Supports the outer end of the input shaft of a wrist reducer, so that belt pull stays off the reducer's thin flexible bearing. Sizes count outward from the back of the reducer's flange.

- Reducer: flange 80 mm across, with twelve holes for M3 on 71 mm, by which it is screwed to the fork. A spigot 62 mm across stands 2.5 mm out of it and has a 27 mm opening.
- Shaft: 10 mm, with a shoulder at 0.5 mm for a bearing 10 × 22 × 6.
- Belt pulley on the shaft: starts at 9 mm, belt's middle at 16 mm. The belt pulls with 100 N.
- The shaft's other bearing sits 30 mm further in than this one.
- Speed up to 3,000 rpm; 300 a year.

With the belt's middle 12.5 mm outside this bearing and the other bearing 30 mm inside it, the load here is 100 × 42.5 / 30 = 142 N. That is little, so the task is to hold the bearing true in a very short space.

The cap is a disc turned from 6061, 80 mm across and 8 mm thick, which stops 1 mm short of the pulley. A recess of 62 mm, 3 mm deep, centres it on the reducer's own spigot. Recess and bearing seat are turned from the same side, so they run true to each other.

The bearing wouldn't fit in the floor left above that recess. A boss 26 mm across therefore reaches down into the reducer's 27 mm opening and gives the seat its full 6 mm. The seat is 0.015 mm tight, and a lip 1.5 mm thick backs the outer ring.

The reducer's twelve screws also hold the cap. Their heads are sunk 3 mm.

The part in build123d (millimetres):

```python
"""J5 bearing cap."""

import math
from collections import namedtuple
from build123d import *

FOREARM = 620  # elbow to wrist centre
LEAD = 0.5  # lead-in chamfers
GASKET = 1
Metric = namedtuple("Metric", "pitch drill clear head counterbore socket")
METRIC = {3: Metric(0.5, 2.5, 3.4, 5.5, 6, 2.5), 4: Metric(0.7, 3.3, 4.5, 7, 8, 3), 5: Metric(0.8, 4.2, 5.5, 8.5, 10, 4), 6: Metric(1, 5, 6.6, 10, 11, 5),
          8: Metric(1.25, 6.8, 9, 13, 14, 6), 10: Metric(1.5, 8.5, 11, 16, 18, 8), 12: Metric(1.75, 10.2, 13.5, 18, 20, 10), 16: Metric(2, 14, 18, 24, 30, 0)}
Seat = namedtuple("Seat", "plane d depth lead", defaults=[LEAD])
Screws = namedtuple("Screws", "plane spots m grip length sunk through wide head", defaults=[0, 0, 0, "cap"])
FLAT_HEAD_D = 2.24


def at_x(x, y=0, z=0, way=1):
    return Plane((x, y, z), x_dir=(0, way, 0), z_dir=(way, 0, 0))


def at_z(z, x=0, y=0, way=1):
    return Plane((x, y, z), x_dir=(way, 0, 0), z_dir=(0, 0, way))


def flipped(plane):
    return Plane(plane.origin, x_dir=-plane.x_dir, z_dir=-plane.z_dir)


def within(feature, plane):
    """The same feature in the coordinates of a piece that stands on that plane."""
    return feature._replace(plane=Plane(plane.location.inverse() * feature.plane.location))


def polar(r, angle, x=0, y=0):
    return x + r * math.cos(math.radians(angle)), y + r * math.sin(math.radians(angle))


def ring(pcd, count, start=0):
    return [polar(pcd / 2, start + 360 * k / count) for k in range(count)]


def half_section(points):
    """The sketch of a round body: corners (r, z), or (r, z, fillet radius)."""
    with BuildSketch(Plane.XZ) as sketch:
        Polygon(*(p[:2] for p in points), align=None)
        for r, z, *rounding in points:
            if rounding:
                fillet(sketch.vertices().sort_by_distance((r, z, 0))[0], rounding[0])
    return sketch.sketch


def round_body(plane, points):
    with BuildPart() as body:
        revolve(half_section(points), Axis.Z)
    return body.part.moved(plane.location)


def rod(plane, d, length):
    return Solid.make_cylinder(d / 2, abs(length), plane if length > 0 else flipped(plane))


def seat_cut(seat):
    r = seat.d / 2
    mouth = [(r, -seat.lead), (r + seat.lead, 0)] if seat.lead else [(r, 0)]
    return round_body(seat.plane, [(0, 0), (0, -seat.depth), (r, -seat.depth), *mouth])


def spots_of(screws, lift=0):
    return [screws.plane.location * Pos(x, y, lift) for x, y in screws.spots]


def cut(*tools):
    """Takes these solids from the piece that is being built."""
    add(list(tools), mode=Mode.SUBTRACT)


def cleared(*sets):
    for s in sets:
        r, big, top = METRIC[s.m].clear / 2, (s.wide or METRIC[s.m].counterbore) / 2, s.grip + s.sunk
        cone = FLAT_HEAD_D * s.m / 2
        seat = [(r, top - cone + r), (cone, top)] if s.head == "flat" else [(r, s.grip), *([(big, s.grip), (big, top)] if s.sunk else [])]
        hole = round_body(Plane.XY, [(0, -GASKET), (r, -GASKET), *seat, (0, top)])
        cut(*(hole.moved(spot) for spot in spots_of(s)))


Reducer = namedtuple("Reducer", "flange_d flange_t body_d back front out_d out bore")
J5_UNIT = Reducer(80, 7, 62, -2.5, 16, 46, 24, 19)
Bearing = namedtuple("Bearing", "d od w ball_d balls")
SHAFT_BEARING = Bearing(10, 22, 6, 3.2, 9)
BEARING_GRIP = 0.03
BELT_FLOOR = 48
J5_INPUT = Plane((BELT_FLOOR, -FOREARM, 0), x_dir=(0, -1, 0), z_dir=(1, 0, 0))
J5_SEAT = Seat(at_x(BELT_FLOOR, -FOREARM), J5_UNIT.body_d, 12)
CAP_T = 8
CAP_RECESS = 3
CAP_BOSS_D = 26
CAP_BOSS_Z = 0.5
CAP_HOLE = 19
J5_CAP_PLANE = J5_INPUT.offset(J5_UNIT.flange_t)
CAP_SEAT = Seat(at_z(CAP_BOSS_Z, way=-1), SHAFT_BEARING.od - BEARING_GRIP / 2, SHAFT_BEARING.w)
J5_CASE_SCREWS = Screws(J5_SEAT.plane, ring(71, 12, 15), 3, J5_UNIT.flange_t + CAP_T - 3, 20, sunk=3, through=10)
CAP_PROFILE = [(CAP_HOLE / 2, 0), (J5_UNIT.flange_d / 2, 0), (J5_UNIT.flange_d / 2, CAP_T - LEAD), (J5_UNIT.flange_d / 2 - LEAD, CAP_T), (CAP_HOLE / 2, CAP_T)]
CAP_PILOT = Seat(at_z(0, way=-1), J5_UNIT.body_d, CAP_RECESS)

with BuildPart() as cap:
    revolve(half_section(CAP_PROFILE), Axis.Z)
    cut(seat_cut(CAP_PILOT))
    add(rod(CAP_SEAT.plane, CAP_BOSS_D, CAP_BOSS_Z - CAP_RECESS))
    cut(seat_cut(CAP_SEAT))
    cleared(within(J5_CASE_SCREWS, J5_CAP_PLANE))

result = cap.part
```
